A small slider lets the owner change the code of a wheel lock: pushed by a pin, it shifts the code sleeves out of their wheels.

Datum: midway between the two axles at the knob's axis; x along the axles, z up. The axles are 1.5 mm steel at y = ±7.5. On each, a sprung sleeve 3 mm in diameter ends at x = 7 and must be pushed 1.9 mm toward -x. The knob backs the slider at x = 12.1 and has a stop face at x = 8, within 2.25 mm of the middle and reaching down to z = -0.5. The pin enters through a 2 mm hole that opens at x = 18.0, y = z = 0.

With a wrong code the slider must not move. A plate then offers an ear with its face at x = 7.7, from z = -3.9 to -5.7 and out to y = ±6. Within y = ±3 the plate has no such face: it runs on under the slider to x = 14.4, its top also at z = -3.9. The right code lifts the plate and its ear 2.3 mm.

Allow for a 20 N push and some spilt drink. 3,000 a year.

Acetal slides on steel without grease and shrugs off spills, and one injection moulding without undercuts gives the whole shape.

Two eyes, 3.6 mm across and 5 mm long with 1.7 mm bores, ride on the axles and end at x = 7, against the sleeves. A bar 2 mm thick joins them. Its inner face is at x = 10, so the knob's stop allows 2.0 mm of travel for the 1.9 needed. A 2.4 mm stem reaches to x = 17.3, 0.7 mm short of the hole; the pin comes through to meet it.

Two toes drop to z = -5.1 and end at x = 7.9, 0.2 mm short of the ear. With a wrong code they butt against 1.2 mm of its height. On the right code the ear rises and they pass 0.4 mm under it.

A 20 N push puts 10 N on each toe. That bends its leg with 10 x 3.25 mm, about 19 MPa. The bar, 2.4 mm high, bends more: 10 x 4.8 mm gives about 30 MPa. Both are well under acetal's yield, some 65 MPa.

The part in CadQuery (millimetres):

```python
"""Reset slider. Rides on both axles, which lie along its z, and its x points down; a pin through the knob's side hole pushes its stem.
Its toes butt against the sensing plate's ears until these are lifted."""

import cadquery as cq

WHEEL_W = 2.6
WHEEL_PITCH = 7
AXLE_Y = 7.5
AXLE_D = 1.5
PLAY = 0.2
CRADLE_X = 12
COLLAR_W = 2.1
COLLAR_FACE = -WHEEL_W / 2 - 0.1
SLEEVES_X = -WHEEL_PITCH / 2 + COLLAR_FACE - COLLAR_W
SLIDER_X = SLEEVES_X + 2 * WHEEL_PITCH
SLIDER_T, SLIDER_BAR, SLIDER_EYE, SLIDER_STEM, SLIDER_TIP = 2, 2.4, 3.6, 2.4, 17.3
PLATE_BAR = (3, 22)
EAR = (2.2, 12)
EAR_X = WHEEL_PITCH - PLATE_BAR[0] / 2
TOE, TOE_Y, TOE_DROP = (1.3, 2.6), 4.8, 5.1

axles = [(0, -AXLE_Y), (0, AXLE_Y)]


def cradle_down():
    """Workplane on the slider's back, looking down -z."""
    return cq.Workplane("XY", origin=(0, 0, CRADLE_X)).workplane(invert=True)


eyes = cradle_down().pushPoints(axles).circle(SLIDER_EYE / 2).extrude(CRADLE_X - SLIDER_X, taper=0.5)
bar = cradle_down().rect(SLIDER_BAR, 2 * AXLE_Y).extrude(SLIDER_T, taper=0.5)
arms = (
    cradle_down()
    .pushPoints([(TOE_DROP / 2, -TOE_Y), (TOE_DROP / 2, TOE_Y)])
    .rect(TOE_DROP, TOE[1])
    .extrude(SLIDER_T, taper=0.5)
)
toes = (
    cradle_down()
    .pushPoints([(TOE_DROP - TOE[0] / 2, -TOE_Y), (TOE_DROP - TOE[0] / 2, TOE_Y)])
    .rect(*TOE)
    .extrude(CRADLE_X - (EAR_X + EAR[0] + PLAY), taper=0.5)
)
stem = (
    cq.Workplane("XY", origin=(0, 0, CRADLE_X))
    .circle(SLIDER_STEM / 2)
    .extrude(SLIDER_TIP - CRADLE_X, taper=0.5)
)
holes = cq.Workplane("XY").pushPoints(axles).circle((AXLE_D + PLAY) / 2).extrude(SLIDER_TIP)

slider = bar.union(arms).union(toes).union(eyes).union(stem).cut(holes)

result = slider
```
